The auger's levelling carrier hangs on the front of the arm and rocks ±15° about the arm's long axis. Design the fixed pin that it rocks on. One per machine, 20 a year.

Datum is the front face of the arm's head plate. The plate is 9.5 mm thick and closes a box tube that is 54 mm square inside; the pin may be welded to both. The carrier's boss holds two flanged composite bushes, 40 mm bore, 60 mm long over their flanges. The flanges are 53 mm across with a 2 mm radius at the bore. The rear flange must run 4 mm clear of the plate. A 50 mm washer and an M16 bolt keep the boss on.

At the pin's root the bending moment is 240 N m when the auger pushes hardest, and about 1,000 N m when it snags before the overload device lets go.

At 1,000 N m a 40 mm round sees 160 MPa, about half the yield of S355. At full push it is 38 MPa. The bush size is therefore enough, as long as the root has no sharp corner: a 1.5 mm blend goes there, inside the bush's 2 mm radius.

Behind the shoulder the pin grows to 53.7 mm. That tail is 70 mm long. It stands 4 mm proud as a running face for the flange, passes the plate and fills the tube for 56 mm. Moment therefore goes into the tube's walls and not only into the weld on the plate.

The pin is turned in S355, which welds well, and its journal is ground to 39.96 mm for the bushes. It is 60.5 mm long, so the washer leaves 0.5 mm of end play. The M16 thread is 35 mm deep and stops well short of the root.

CAD program (CadQuery, mm):

```python
"""Roll pin. z runs forward from its shoulder, which stands 4 mm in front of the head plate's front face."""

import cadquery as cq

T5 = 4.76
WELD_PLAY = 0.3
PIN_PLAY = 0.04
BEAM = 63.5
END_PLAY = 0.5
ROLL_PIN = 40
ROLL_BLEND = 1.5
ROLL_TAIL = 70
ROLL_FLANGE = (53, 2)
ROLL_BOSS = (60, 56)
ROLL_SPAN, ROLL_ROOT = ROLL_BOSS[1] + 2 * ROLL_FLANGE[1] + END_PLAY, BEAM - 2 * T5 - WELD_PLAY

journal, root = (ROLL_PIN - PIN_PLAY) / 2, ROLL_ROOT / 2

# its tail is welded into the head plate and the beam
pin = (
    cq.Workplane("XZ")
    .moveTo(0, -ROLL_TAIL)
    .lineTo(root, -ROLL_TAIL)
    .lineTo(root, 0)
    .lineTo(journal + ROLL_BLEND, 0)
    .tangentArcPoint((journal, ROLL_BLEND), relative=False)
    .lineTo(journal, ROLL_SPAN)
    .lineTo(0, ROLL_SPAN)
    .close()
    .revolve(360, (0, 0, 0), (0, 1, 0))
    .faces("<Z or >Z")
    .edges()
    .chamfer(1)
)
pin = pin.cut(cq.Workplane("XY", origin=(0, 0, ROLL_SPAN)).circle(16 / 2).extrude(-35))

result = pin
```
